One gloved hand lifts a 4.8 kg underwater vehicle by this piece, and a snatch can reach 250 N upward. It stands on top of a hull of 50 mm radius, between two pairs of lugs that leave a gap of 10.5 mm. A 5 mm cross pin passes through each pair, 66 mm above the hull's axis, at 93 and 232.5 mm from the hull's front. Between them a vertical thruster's mouth, 70 mm across and centred at 166, rises 6 mm above the hull and must stay open to the water. A cable connector on a 24 mm boss stands at 279. Nothing may rise more than 150 mm above the axis. As it is the vehicle's highest piece, any weight it has under water makes the vehicle less stable. Sixty are needed a year.

Weight under water decides the material: polypropylene is lighter than water, so the highest piece helps to keep the vehicle upright. I mill it from 10 mm plate, which suits the gap between the lugs and needs no mould.

The opening runs from 106 to 218 mm, clear of the thruster's mouth at both ends. The grip's underside is 57 mm above the hull and 51 above the mouth's rim, enough for a glove. The back ends at 245, which leaves 22 mm to the connector's boss.

The grip is 17.5 deep. Taken as a beam held at the two pins, 250 N over 139.5 mm gives 8,700 N mm on 510 mm³, or 17 MPa. Each pin carries about 125 N, which is 2.5 MPa of bearing in its 5.5 mm hole. The edges are chamfered by 0.3 for the hand. The front slopes from a low toe up to the grip, and a row of round holes runs along the outline.

The part in build123d (millimetres):

```python
"""Handle, drawn on its side: x runs aft from the hull's front, y up from the hull's axis, and z = 0 is the middle of the plate. The holes' y and z are the vehicle's, and are drawn along x and y."""

from build123d import *

HULL_R = 50
CLEAR = {2: 2.4, 2.5: 2.9, 3: 3.4, 4: 4.5, 5: 5.5}  # ISO 273 clearance holes
SADDLE_YS = (93, 232.5)
HANDLE_PIN_AT = 66
HANDLE_PIN_D = 5
HANDLE_T, HANDLE_TOP, HANDLE_GRIP = 10, 124.5, 17.5
HANDLE_TOE, HANDLE_TOE_H, HANDLE_KNEE, HANDLE_BACK, HANDLE_OPENING = 24, 8, 110, 245, (106, 218)
HANDLE_RADII = dict(toe=3, knee=22, back=16, front=18, rear=14)
HANDLE_HOLES = [(37.5, 60, 8), (46.5, 69, 4.5), (67.5, 69, 29), (84.5, 89, 14), (98.5, 103, 10), (116, 116, 4.5), (218, 116, 4.5), (230, 103, 10), (231.5, 79.5, 4.5)]


def outline(points, plane=Plane.XY):
    with BuildSketch(plane) as sketch:
        with BuildLine():
            for a, b in zip(points, points[1:] + [points[0][:2]]):
                if len(b) > 2:
                    RadiusArc(a[:2], b[:2], -b[2])
                elif a[:2] != b:
                    Line(a[:2], b)
        make_face()
    return sketch.sketch


def handle_outline():
    front, rear = HANDLE_OPENING
    under = HANDLE_TOP - HANDLE_GRIP
    places = dict(toe=(HANDLE_TOE, HULL_R + HANDLE_TOE_H), knee=(HANDLE_KNEE, HANDLE_TOP), back=(HANDLE_BACK, HANDLE_TOP), front=(front, under), rear=(rear, under))
    with BuildSketch() as sketch:
        add(outline([(HANDLE_TOE, HULL_R), (front, HULL_R), places["front"], places["rear"], (rear, HULL_R), (HANDLE_BACK, HULL_R), places["back"], places["knee"], places["toe"]]))
        for name, place in places.items():
            fillet(sketch.vertices().sort_by_distance((*place, 0))[0], HANDLE_RADII[name])
        fillet(sketch.vertices().sort_by_distance((HANDLE_TOE, HULL_R, 0))[0], HANDLE_RADII["toe"])
    return sketch.sketch


HANDLE_PIN_HOLES = [(y, HANDLE_PIN_AT, CLEAR[HANDLE_PIN_D]) for y in SADDLE_YS]

with BuildPart() as handle:
    extrude(handle_outline(), amount=HANDLE_T / 2, both=True)
    chamfer(handle.edges().filter_by(Plane.XY), 0.3)
    for y, z, d in HANDLE_HOLES + HANDLE_PIN_HOLES:
        with Locations((y, z, HANDLE_T / 2)):
            Hole(d / 2)

result = handle.part
```
